The end of a slide's stroke is set by screwing this stop in or out. It carries an elastic buffer that meets a flat hardened button, 15 mm across. Datum: the rear face of the block that it screws into.
- Block: M16 × 1, threaded over 15.5 to 18 mm.
- Buffer: polyurethane, 16.5 mm long, 11 mm nose, 11.4 mm near the foot, with a 4 mm hole right through; the foot is a 12.4 mm bead, 2 mm long, that snaps in. It must give 3 mm before metal meets metal, and needs room to bulge.
- Buffer face: 21.5 mm ahead of the datum at full stroke, adjustable 10 mm further.
- Lock: an M16 × 1 sleeve, 25 mm long, tightened against the datum face.
- Adjusted from the rear with an 8 mm hexagon key.
- Blow: 1.7 kN each stroke; an overload lands on the front rim.
- 3,000 a year.

This is a threaded steel stud with a buffer in one end and a key socket in the other. I turn it from 11SMnPb30, broach the socket and zinc plate it.

Length comes from the adjustment. At full stroke the rim stands 18.5 mm ahead of the block's rear face. Behind that face I want thread left in the lock sleeve after 10 mm of travel. At 34 mm overall the sleeve holds 15.5 mm at first and 5.5 mm at the end.

The buffer's seat is 13.5 mm deep, so 3 mm stands proud. It is 13 mm wide, to let the 11 mm nose bulge. Near the bottom an 11.6 mm lip keeps the 12.4 mm bead in. The seat leaves a wall of only about 0.9 mm under the thread, which I accept because the buffer takes the normal blow and passes it to the solid middle. The socket is 7 mm deep over an 8.2 mm pilot hole.

The part in build123d (millimetres):

```python
"""Stop cartridge."""

import math
from build123d import *

LEAD_IN = 0.3  # mouth of the buffer's seat
DRILL_POINT = 140
STOP_THREAD = (16, 1, 15)
SLIP = 0.1  # play of the key in its socket
STOP_L, STOP_EDGE, STOP_KEY, STOP_KEY_L, STOP_PILOT_D, STOP_PILOT_L = 34, 0.7, 8, 7, 8.2, 9
BUFFER_SEAT_D = 13
BUFFER_SEAT_L = 13.5
BEAD_D = 12.4
BEAD_L = 2
LIP_D = 11.6
LIP_L = 1.5
ON_BASE = (Align.CENTER, Align.CENTER, Align.MIN)


def below(x, y, z):
    return Location((x, y, z), (180, 0, 0))


def point_length(d):
    return d / 2 / math.tan(math.radians(DRILL_POINT / 2))


def half_section(points):
    """A turned shape's half section, from (diameter, z) corners."""
    return Plane.XZ * Face(Wire.make_polygon([(d / 2, z) for d, z in points]))


class SteppedHole(BasePartObject):
    """A hole of (diameter, depth) steps, with a chamfered mouth; pointed if a drill ends it."""

    def __init__(self, *steps, mouth=LEAD_IN, pointed=False):
        corners, depth = [(0, 0)], mouth
        if mouth:
            corners.append((steps[0][0] + 2 * mouth, 0))
        for d, end in steps:
            corners += [(d, -depth), (d, -end)]
            depth = end
        corners.append((0, -depth - pointed * point_length(steps[-1][0])))
        super().__init__(Solid.revolve(half_section(corners), 360, Axis.Z), mode=Mode.SUBTRACT)


# The adjustable stop: key socket at z = 0, buffer seat at the nose
with BuildPart() as stop:
    Cylinder(STOP_THREAD[0] / 2, STOP_L, align=ON_BASE)
    chamfer(stop.edges().filter_by(GeomType.CIRCLE), STOP_EDGE)
    with Locations((0, 0, STOP_L)):
        SteppedHole((BUFFER_SEAT_D, BUFFER_SEAT_L - BEAD_L - LIP_L), (LIP_D, BUFFER_SEAT_L - BEAD_L), (BEAD_D, BUFFER_SEAT_L))
    with Locations(below(0, 0, 0)):
        SteppedHole((STOP_PILOT_D, STOP_PILOT_L), mouth=STOP_EDGE, pointed=True)
    with BuildSketch():
        RegularPolygon((STOP_KEY + SLIP) / 2, 6, major_radius=False)
    extrude(amount=STOP_KEY_L, mode=Mode.SUBTRACT)

result = stop.part
```
